- The removable top half of a cargo drone's body. It keeps sun and showers off the electronics and lets their warm air out.
- Datum: aircraft centre at the height of the arm axes, nose toward -x.
- Lower half: meets it at the datum height. Its outline there is a hexagon, 246 mm from centre to side, with corners of 104 mm radius.
- Fastening points: twelve 2.9 mm tapping screws, two on each side, 44 mm either side of its middle and 20 mm up.
- Arms leave at the six corners through rings of 40 mm diameter, centred on the joint line.
- Satellite antenna: M12 stud, upright at the centre.
- Sensor mast: needs a level seat 86 mm up at the nose, with screws at x -213, y ±15 and a lead between them.
- Contents reach 80 mm up within 170 mm of the centre, and 50 mm up within 205 mm. At the nose, leads near the centreline rise 75 mm up as far out as x -205.
- 40 a year, with little money for tools.

At 40 a year a vacuum-forming tool is affordable and an injection mould is not. ASA sheet stands sunlight without paint. With a 2 mm wall, the cover is light enough to lift off by hand.

Forming wants slopes and round edges. The sides draw in by 5°, and the roof falls at 26° from a top 98 mm up, which leaves 16 mm over the wiring. Three hoods stand on the slope, one of them at the nose. Each offers what the slope can't: a level top, 86 mm up, and a steep front face. The nose hood's top seats the mast. Each front has seven 7 mm vents near its upper edge, where warm air gathers. The fronts lean back 18°, so the vents face slightly upward, and bare they would let rain run in through all 21. A cowl therefore covers each row, 80 mm wide and standing 8 mm out. It is open only at the bottom and ends 3 mm below the vents, so rain would have to climb to get in. Its mouth, 76 by 6 mm, gives the air 456 mm², and the seven vents behind it have 269 mm². An opening that faces down can't be formed with the cover, so the cowls are printed in ASA, which needs no tool, and glued on.

The edge stops 0.5 mm above the joint line, so the halves never fight. Half-round notches of 41 mm clear the arm rings by 0.5 mm, and the cover lifts straight off.

The part in CadQuery (millimetres):

```python
"""Cover."""

import math
import cadquery as cq

ARM_ANGLES = (30, 90, 150, 210, 270, 330)
FACE_ANGLES = (0, 60, 120, 180, 240, 300)  # the shell's sides, between the arms
CLEAR = {2: 2.4, 3: 3.4, 4: 4.5, 5: 5.5}
SHELL_FLAT, SHELL_CORNER = 246, 104  # centre to a side at the seam; corner radius
SHELL_WALL, SHELL_DRAFT, SEAM = 2, 5, 0.5
COVER_H, COVER_TOP_R, COVER_SLOPE, COVER_BLEND, COVER_CREASE = 98, 172, 26, 80, 8
HOOD_ANGLES = (60, 180, 300)
HOOD_H, HOOD_FRONT, HOOD_W, HOOD_L, HOOD_DRAFT, HOOD_CORNER, HOOD_EDGE = 86, 229, 100, 70, 18, 9, 4
VENT_D, VENT_PITCH, VENTS, VENT_Z = 7, 11, 7, 77
COWL_W, COWL_REACH, COWL_TOP, COWL_FOOT = 80, 8, 83, 70.7  # its foot is 3 below the vents
NOTCH_D = 41
COVER_SCREW_T, COVER_SCREW_Z = 44, 20
BUTTON_D = 12  # the satellite antenna's M12 stud
MAST_R = 203
MAST_SCREW_X = 10
MAST_SCREW_Y = 15
COAX_HOLE = 10
SIDES = (1, -1)


def tan(degrees):
    return math.tan(math.radians(degrees))


def around(part, angles):
    """Copies of the part, turned about the z axis."""
    return part.newObject([part.val().rotate(cq.Vector(0, 0, 0), cq.Vector(0, 0, 1), a) for a in angles])


def six_sided(flat, corner):
    return cq.Sketch().regularPolygon(flat / math.cos(math.radians(30)), 6).vertices().fillet(corner)


def shell_prism(inset, height):
    """The shell's drafted sides, from the seam up."""
    inset /= math.cos(math.radians(SHELL_DRAFT))
    return cq.Workplane("XY").placeSketch(six_sided(SHELL_FLAT - inset, SHELL_CORNER - inset)).extrude(height, taper=SHELL_DRAFT)


MAST_SCREWS = [(-MAST_R - MAST_SCREW_X, s * MAST_SCREW_Y) for s in SIDES]
MAST_WAY = (-MAST_R - MAST_SCREW_X, 0)


def cover_body(inset):
    """The cover as a full body: its outside, or with inset its inside."""
    top, shoulder, reach = COVER_H - inset, COVER_TOP_R - inset * tan(COVER_SLOPE / 2), 1.2 * SHELL_FLAT

    foot = COVER_H / 2
    grow = (HOOD_H - foot) * tan(HOOD_DRAFT) - inset / math.cos(math.radians(HOOD_DRAFT))
    hood_outline = cq.Sketch().rect(HOOD_L + 2 * grow, HOOD_W + 2 * grow).vertices().fillet(HOOD_CORNER + grow)
    hood = (
        cq.Workplane("XY", origin=(HOOD_FRONT - HOOD_L / 2, 0, foot))
        .placeSketch(hood_outline)
        .extrude(COVER_H - foot, taper=HOOD_DRAFT)
        # trimmed level at the hood's top
        .intersect(cq.Workplane("XY").box(2 * reach, 2 * reach, HOOD_H - inset, centered=(True, True, False)))
        .faces(">Z")
        .edges()
        .fillet(HOOD_EDGE - inset)
    )

    blend = (COVER_BLEND - inset) * tan(COVER_SLOPE / 2)  # from the shoulder to the ends of its arc
    slope = math.radians(COVER_SLOPE)
    dome = (
        cq.Workplane("XZ")
        .moveTo(0, 0)
        .lineTo(0, top)
        .lineTo(shoulder - blend, top)
        .tangentArcPoint((shoulder + blend * math.cos(slope), top - blend * math.sin(slope)), relative=False)
        .lineTo(reach, top - (reach - shoulder) * tan(COVER_SLOPE))
        .lineTo(reach, 0)
        .close()
        .revolve(360, (0, 0, 0), (0, 1, 0))
    )
    return (
        dome.intersect(shell_prism(inset, 1.1 * COVER_H))
        .edges()
        .filter(lambda e: e.BoundingBox().zmin > COVER_H / 3 and e.BoundingBox().zmax < 0.8 * COVER_H)
        .fillet(COVER_CREASE - inset)
        .union(around(hood, HOOD_ANGLES))
    )


def arm_notches():
    notch = cq.Workplane("YZ", origin=(SHELL_FLAT + NOTCH_D * 0.55, 0, 0)).circle(NOTCH_D / 2).extrude(-NOTCH_D / 2)
    return around(notch, ARM_ANGLES)


def through_wall(places, d):
    return places.circle(d / 2).extrude(1.5 * SHELL_WALL, both=True)


def cover_screws():
    draft = math.radians(SHELL_DRAFT)
    wall = cq.Plane(
        origin=(SHELL_FLAT - COVER_SCREW_Z * tan(SHELL_DRAFT), 0, COVER_SCREW_Z),
        xDir=(0, 1, 0),
        normal=(math.cos(draft), 0, math.sin(draft)),
    )
    places = cq.Workplane(wall).pushPoints([(s * COVER_SCREW_T, 0) for s in SIDES])
    return around(through_wall(places, CLEAR[3]), FACE_ANGLES)


def vents():
    front = cq.Plane(
        origin=(HOOD_FRONT + (HOOD_H - VENT_Z) * tan(HOOD_DRAFT), 0, VENT_Z),
        xDir=(0, 1, 0),
        normal=(1, 0, tan(HOOD_DRAFT)),
    )
    places = cq.Workplane(front).rarray(VENT_PITCH, 1, VENTS, 1)
    return around(through_wall(places, VENT_D), HOOD_ANGLES)


def cowl_block(inset):
    back, front, top, foot = -1 - inset, COWL_REACH - inset, COWL_TOP - inset, COWL_FOOT - inset  # back and front from the hood's face
    points = [(HOOD_FRONT + (HOOD_H - z) * tan(HOOD_DRAFT) + out, z) for out, z in ((back, foot), (front, foot), (front, top - 1), (back, top))]
    return cq.Workplane("XZ").polyline(points).close().extrude(COWL_W / 2 - inset, both=True)


def vent_cowl():
    """Printed, and glued over a hood's vents. It is open only at the bottom, and its top falls outward."""
    return cowl_block(0).cut(cowl_block(SHELL_WALL))


outside, inside, cowl = cover_body(0), cover_body(SHELL_WALL), vent_cowl()
hood_top = cq.Workplane("XY", origin=(0, 0, HOOD_H))
cover = (
    outside.cut(inside)
    .cut(cq.Workplane("XY").box(3 * SHELL_FLAT, 3 * SHELL_FLAT, 2 * SEAM))
    .cut(arm_notches())
    .cut(cover_screws())
    .cut(vents())
    .union(around(cowl, HOOD_ANGLES))
    .cut(through_wall(cq.Workplane("XY", origin=(0, 0, COVER_H)), BUTTON_D + 0.5))
    .cut(through_wall(hood_top.pushPoints(MAST_SCREWS), CLEAR[3]))
    .cut(through_wall(hood_top.pushPoints([MAST_WAY]), COAX_HOLE))
)

result = cover
```
